Near the rear of a toy buggy, a bladed rotor turns as the car drives. It is there to be seen and moves no useful air. Distances run rearward from the shoulder in front of it.

- It turns on a fixed plastic spindle that tapers from 3.1 to 2.9 mm.
- The rear stop is at 10.0 mm.
- The surrounding hood has an inner radius of 16.25 mm near the blades.
- A 22-tooth gear, module 0.5 and 20° pressure angle, drives it one to one. Its axis lies 11 mm below the spindle's, and its teeth run from 7.4 to 9.8 mm.
- Speed is 30 rpm, and 51 rpm at most.
- Drag must be tiny, because the whole car runs on 0.08 W.
- It is slid on by hand from the rear.
- 100,000 a year.

Low drag and a good look settle this part. It is a light ABS cup, 9.6 mm long, so it floats 0.4 mm between its stops. The bore has about 0.1 mm of clearance all round and follows the spindle's taper, which is also its draft.

Twelve blades stand on the cup and reach 15.9 mm at their corners, 0.35 mm inside the hood. Each is 1.9 mm thick, and its rear edge is set round by 1.9 mm over 4.6 mm of length, a pitch of about 22°. At the cup the blades stand over 6 mm apart, centre to centre, and each spans only about 4 mm, so they do not overlap along the axis. The mould can form both faces while opening straight, with no slides.

The driven gear is moulded on the back: 22 teeth of module 0.5, 3 mm long, slightly shortened at tip and root. The disc is 1.1 mm thick, and the gear is hollowed round its hub to keep the sections even.

CAD program (CadQuery, mm):

```python
"""Turbine. A cup with pitched blades, open to the front at z = 0, with a ring of gear teeth on its back."""

from math import acos, cos, degrees, pi, radians, sin, tan
import cadquery as cq

WALL = 1.1
RUN = 0.2
LEAD_IN = 0.3
BLADES, BLADE_R, ROTOR_Y, ROTOR_R = 12, 15.7, (55, 61.6, 64.6), (11.6, 12.3)
BLADE_Z, BLADE_T, BLADE_PITCH = 2, 1.9, 1.9         # a blade starts so far behind the cup's mouth; its rear edge is set round by the pitch
LAND_LEAN = 0.3                     # the land at its foot widens so much toward the rear
SPINDLE_D = 3
TURBINE_MODULE = 0.5
ROTOR_TEETH = 22
BACKLASH = 0.06
PRESSURE_ANGLE = 20


def polar(radius, angle):
    return radius * cos(radians(angle)), radius * sin(radians(angle))


def turned(profile):
    """A profile of (radius, height) revolved about the z axis."""
    return cq.Workplane("XZ").polyline(profile).close().revolve(360, (0, 0, 0), (0, 1, 0))


def gear(module, teeth, z, height, stub=0):
    """Involute spur teeth, the first one on +x; stub shortens them at tip and root, in modules."""
    pitch, alpha = module * teeth / 2, radians(PRESSURE_ANGLE)
    base, root = pitch * cos(alpha), pitch - module * (1.25 - stub)
    tip = pitch + module * (1 - stub)
    thick = module * pi / 2 - BACKLASH

    def half(r):
        a = acos(min(base / r, 1))
        return degrees(thick / (2 * pitch) + tan(alpha) - alpha - tan(a) + a)

    middle, step = (base + tip) / 2, 360 / teeth
    outline = cq.Workplane("XY", origin=(0, 0, z)).moveTo(*polar(base, -half(base)))
    for k in range(teeth):
        mid = step * k
        outline = (
            outline
            .threePointArc(polar(middle, mid - half(middle)), polar(tip, mid - half(tip)))
            .lineTo(*polar(tip, mid + half(tip)))
            .threePointArc(polar(middle, mid + half(middle)), polar(base, mid + half(base)))
            .lineTo(*polar(root, mid + half(base)))
            .lineTo(*polar(root, mid + step - half(base)))
            .lineTo(*polar(base, mid + step - half(base)))
        )
    return outline.close().extrude(height)


rim, end = (y - ROTOR_Y[0] for y in ROTOR_Y[1:])


def blade_body(front, rear, reach):
    """A blade from inside the cup's wall, by its y range at the front and rear and its reach at both."""
    foot = ROTOR_R[0] - 0.6
    section = (
        cq.Workplane("YZ")
        .polyline([(front[0], BLADE_Z), (front[1], BLADE_Z), (rear[1], rim), (rear[0], rim)])
        .close()
        .extrude(BLADE_R)
    )
    side = (
        cq.Workplane("XZ")
        .polyline([(foot, BLADE_Z), (reach[0], BLADE_Z), (reach[1], rim), (foot, rim)])
        .close()
        .extrude(2 * BLADE_T + BLADE_PITCH, both=True)
    )
    return section.intersect(side)


front = (-BLADE_T / 2, BLADE_T / 2)
blade = blade_body(front, (BLADE_PITCH - BLADE_T / 2, BLADE_PITCH + BLADE_T / 2), (BLADE_R - 0.1, BLADE_R - 0.05))
# a land at the foot of each blade's back
land = blade_body(front, (-BLADE_T / 2 - LAND_LEAN, BLADE_PITCH), (ROTOR_R[1] + 0.1, ROTOR_R[1] + 0.04))
blade = blade.union(land)

part = turned([(0, 0), (ROTOR_R[0], 0), (ROTOR_R[1], rim), (0, rim)])
for k in range(BLADES):
    part = part.union(blade.rotate((0, 0, 0), (0, 0, 1), 360 * k / BLADES))

part = part.cut(turned([(2.7, 0), (10.5, 0), (10.4, rim - WALL), (2.8, rim - WALL)]))
part = part.union(gear(TURBINE_MODULE, ROTOR_TEETH, rim, end - rim, 0.15))
part = part.cut(turned([(2.7, rim), (3.8, rim), (3.85, end), (2.65, end)]))
bore = (SPINDLE_D + RUN) / 2
part = part.cut(turned([(0, 0), (bore + LEAD_IN, 0), (bore + 0.045, LEAD_IN), (bore - 0.05, end), (0, end)]))

result = part
```
